A prosthetic finger needs a rigid core for its end part, which hinges at the middle joint and carries a soft fingertip.

- Datum: middle axle; x toward the tip, z toward the back, end part straight.
- Axle: 2.98 mm, 17.4 mm long, with a screw head at each end.
- Between its sides: the first segment, 14.0 mm wide over its bearing flanges. The segment's body is 11.6 mm wide, and its underside lies 6.9 mm below the axle. It ends 6.3 mm ahead of the axle, bevelled below from (6.3, -3.9) to (4.3, -6.9); this last corner swings widest, 8.1 mm from the axle.
- Bend: 17° to 127°.
- Link pins, 2.02 mm, press-fitted at (6.5, -3.5) on both sides; the links run just inside.
- Soft fingertip: ends 38 to 42 mm from the axle. It must push on by hand and stay on in use.
- Finger width: 19 mm at most.
- Loads: 32 N on the pad at x = 34; each link then pulls with 170 N.
- Quantity: 450 a year.

Pressed pins and a 32 N pad load on a slim part call for metal. It is milled from 7075, in five set-ups.

Two cheeks, 1.6 mm thick, stand 14.2 mm apart, 0.1 mm clear of each flange, and match the axle's 17.4 mm. A bridge joins them 9 to 12 mm ahead of the axle. Its rear is cut on a slant, 7.9 mm from the axle, and lies about 1 mm under the first segment in a fist. The slant's plane is nearest the axle above the part, where there is no metal: across the segment's width the bridge keeps at least 8.8 mm from the axle, clear of the corner's 8.1 mm.

From the bridge a blade, 7 x 3.6 mm, runs out to x = 30. The slanted cut thins its root to about 2.5 mm, where 32 N x 22 mm give some 60 MPa. Radii of 2.1 mm widen the blade there.

The blade ends in a square barb, 9.6 mm wide, with a tapered nose. The soft tip stretches over the nose and catches behind 1.3 mm of shoulder on each side.

The model, in build123d:

```python
"""Fork."""

import math
from build123d import *

LEAD_IN = 0.3
AXLE_HOLE = 3
AXLE_L = 17.4
FORK_GAP = 14.2
EAR_R = 2.4
FORK_PIN = (6.5, -3.5)
PIN_D = 2
FORK_W, FORK_R, FORK_END, FORK_BOTTOM, FORK_EDGE_R, FORK_CHIN_R = AXLE_L, 3.2, 12, FORK_PIN[1] - EAR_R, 1.5, 1
THROAT_X, THROAT_R, RELIEF_ANGLE, RELIEF_DISTANCE = 9, 2.6, 39, 7.9
SCOOP_X, SCOOP_R = 4.2, 7
TANG_W = 7
TANG_TOP = 0.2
TANG_BOTTOM = -3.4
TANG_END = 30
BARB_W = 9.6
BARB_L = 4
BARB_R = 0.8
TANG_FILLET = 2.1
SIDES = (-1, 1)
FROM_BASE = (Align.CENTER, Align.CENTER, Align.MIN)
FROM_TOP = (Align.CENTER, Align.CENTER, Align.MAX)


def hole(at, along, d, depth, point=False):
    """A round hole in the piece being built; with point, it ends in a drill's cone."""
    with Locations(Plane(at, z_dir=along)):
        Cylinder(d / 2, depth, align=FROM_BASE, mode=Mode.SUBTRACT)
    if point:
        with Locations(Plane(at, z_dir=along).offset(depth)):
            Cone(d / 2, 0, 0.3 * d, align=FROM_BASE, mode=Mode.SUBTRACT)


def countersink(at, along, d, depth=LEAD_IN):
    with Locations(Plane(at, z_dir=along)):
        Cone(d / 2 + depth, d / 2, depth, align=FROM_BASE, mode=Mode.SUBTRACT)


def block(xs, ys, zs, mode=Mode.ADD, place=Location()):
    with Locations(place * Pos(sum(xs) / 2, sum(ys) / 2, sum(zs) / 2)):
        Box(*(abs(b - a) for a, b in (xs, ys, zs)), mode=mode)


def across(width):
    return -width / 2, width / 2


def corners_at(sketch, *points):
    return [min(sketch.vertices(), key=lambda v: math.dist((v.X, v.Y), p)) for p in points]


def tangent(a, ra, b, rb):
    """The line that touches two circles on the right of the way from a to b."""
    angle = math.atan2(b[1] - a[1], b[0] - a[0]) - math.acos((ra - rb) / math.dist(a, b))
    return [(c[0] + r * math.cos(angle), c[1] + r * math.sin(angle)) for c, r in ((a, ra), (b, rb))]


def axle_hole():
    hole((0, -AXLE_L / 2, 0), (0, 1, 0), AXLE_HOLE, AXLE_L)
    for s in SIDES:
        countersink((0, s * AXLE_L / 2, 0), (0, -s, 0), AXLE_HOLE)


RELIEF = Rot(0, -RELIEF_ANGLE, 0) * Pos(RELIEF_DISTANCE, 0, 0)  # the face that comes to lie under the first segment in a fist


def tang_plan(tang_end, under=0.0):
    """The blade that carries the fingertip, whose square barb keeps the tip on; with under, which stays 0 here, the narrower pocket in the soft tip"""
    barb, neck, head = tang_end - BARB_L, TANG_W / 2 - under, BARB_W / 2 - under
    half = [(THROAT_X, FORK_GAP / 2), (FORK_END, FORK_GAP / 2), (FORK_END, neck), (barb, neck), (barb, head), (barb + 1, head), (tang_end, neck - 1)]
    with BuildSketch(Plane.XY.offset(TANG_BOTTOM)) as plan:
        Polygon(*[(x, -y) for x, y in half], *half[::-1], align=None)
        for x, radius in ((FORK_END, TANG_FILLET), (barb, BARB_R)):
            fillet(corners_at(plan, *[(x, s * neck) for s in SIDES]), radius)
    return plan.sketch


def fork_side():
    under = tangent((0, 0), FORK_R, FORK_PIN, EAR_R)
    with BuildSketch(Plane.XZ) as side:
        with BuildLine():
            Polyline((FORK_PIN[0], FORK_BOTTOM), (FORK_END, FORK_BOTTOM), (FORK_END, FORK_R), (0, FORK_R))
            ThreePointArc((0, FORK_R), (-FORK_R, 0), under[0])
            Line(*under)
            RadiusArc(under[1], (FORK_PIN[0], FORK_BOTTOM), -EAR_R)
        make_face()
    return side.sketch


tang_end = TANG_END

with BuildPart() as part:
    extrude(fork_side(), amount=FORK_W / 2, both=True)
    with BuildSketch(Plane.YZ.offset(FORK_END)) as end:
        with Locations((0, FORK_R)):
            Rectangle(FORK_W, FORK_R - FORK_BOTTOM, align=(Align.CENTER, Align.MAX))
        fillet(end.vertices().group_by(Axis.Y)[-1], FORK_EDGE_R)
        fillet(end.vertices().group_by(Axis.Y)[0], FORK_CHIN_R)
    extrude(amount=-2 * FORK_END, mode=Mode.INTERSECT)
    extrude(tang_plan(tang_end), amount=TANG_TOP - TANG_BOTTOM)
    with BuildSketch(Plane.XY.offset(FORK_BOTTOM)):
        RectangleRounded(2 * THROAT_X, FORK_GAP, THROAT_R)
    extrude(amount=FORK_W, mode=Mode.SUBTRACT)
    block((-20, 0), across(FORK_GAP), across(40), Mode.SUBTRACT, RELIEF)
    with Locations((SCOOP_X, 0, FORK_R)):
        Cone(0, SCOOP_R, SCOOP_R, align=FROM_TOP, mode=Mode.SUBTRACT)
    axle_hole()
    hole((FORK_PIN[0], -FORK_W / 2, FORK_PIN[1]), (0, 1, 0), PIN_D, FORK_W)

result = part.part
```
